- Closes the open ends of the front cross tube of a washer carriage against splashes, but the tube must still breathe.
- Tube: steel, 120 × 120 mm outside, 4 mm wall, outer corner radius 8.
- On one end a steel tab, 50 wide and 10 thick, is welded to the cap's outer face. It is centred across the tube, with its underside 10 mm above the tube's lower face.
- The tab brings in up to 500 N, across the tube and 86 mm out from the cap: 43 N m.
- The seam round the cap must be tight.
- Needed: 80 a year, two per machine.

A square of 116 mm leaves a 2 mm step all round the 120 mm tube. The fillet weld lies in that step, and the cap still covers half of the 4 mm wall. The corners have a 6 mm radius, which keeps the same step round the tube's own 8 mm corners.

Mild steel, 3 mm thick, matches the tube for welding. It is laser-cut flat, with no bends. Two 7 mm holes, 36 mm apart on the middle line, vent the tube.

The end with the tab is the weak place. The 43 N m reach the cap as a push and a pull of about 1.2 kN near the tab's ends. The tab lies 6 mm above the tube's lower wall, so the force has only a short way through thin plate. This still has to be tested with a full tug.

CAD program (build123d, mm):

```python
"""Carriage cap."""

import math
from build123d import *

ADD, CUT = Mode.ADD, Mode.SUBTRACT
ON_Z = Plane.XY
CENTRE = ((0, 0),)


def grid(xs, ys):
    return [(x, y) for x in xs for y in ys]


def both(v):
    return -v, v


def outline(corners):
    """A face from corners (u, v) or (u, v, radius)."""
    points, runs = [Vector(c[0], c[1]) for c in corners], []
    for k, (corner, p) in enumerate(zip(corners, points)):
        if len(corner) < 3 or not corner[2]:
            runs.append((p, p, None))
            continue
        a, b = (points[k - 1] - p).normalized(), (points[(k + 1) % len(points)] - p).normalized()
        half = math.radians(a.get_angle(b)) / 2
        start, end = p + a * (corner[2] / math.tan(half)), p + b * (corner[2] / math.tan(half))
        runs.append((start, end, Edge.make_three_point_arc(start, p + (a + b).normalized() * (corner[2] / math.sin(half) - corner[2]), end)))
    edges = []
    for (_, end, arc), (start, _, _) in zip(runs, runs[1:] + runs[:1]):
        edges += [arc] * bool(arc) + ([Edge.make_line(end, start)] if (start - end).length > 1e-6 else [])
    return Face(Wire(edges))


def oblong(u0, u1, v0, v1, r=0):
    return [(u0, v0, r), (u1, v0, r), (u1, v1, r), (u0, v1, r)]


def prism(corners, low, high, at=ON_Z, mode=ADD):
    extrude(at.offset(low) * outline(corners), high - low, dir=at.z_dir, mode=mode)


def block(x0, x1, y0, y1, z0, z1, r=0, mode=ADD):
    prism(oblong(x0, x1, y0, y1, r), z0, z1, mode=mode)


def rods(d, low, high, points=CENTRE, at=ON_Z, mode=ADD):
    with Locations(*[at.location * Pos(u, v, (low + high) / 2) for u, v in points]):
        Cylinder(d / 2, abs(high - low), mode=mode)


def holes(d, low, high, points=CENTRE, at=ON_Z):
    rods(d, low, high, points, at, CUT)


CAR_H = 120

with BuildPart() as p:
    block(2 - CAR_H / 2, CAR_H / 2 - 2, 2 - CAR_H / 2, CAR_H / 2 - 2, 0, 3, 6)
    holes(7, 0, 3, grid(both(18), [0]))

result = p.part
```
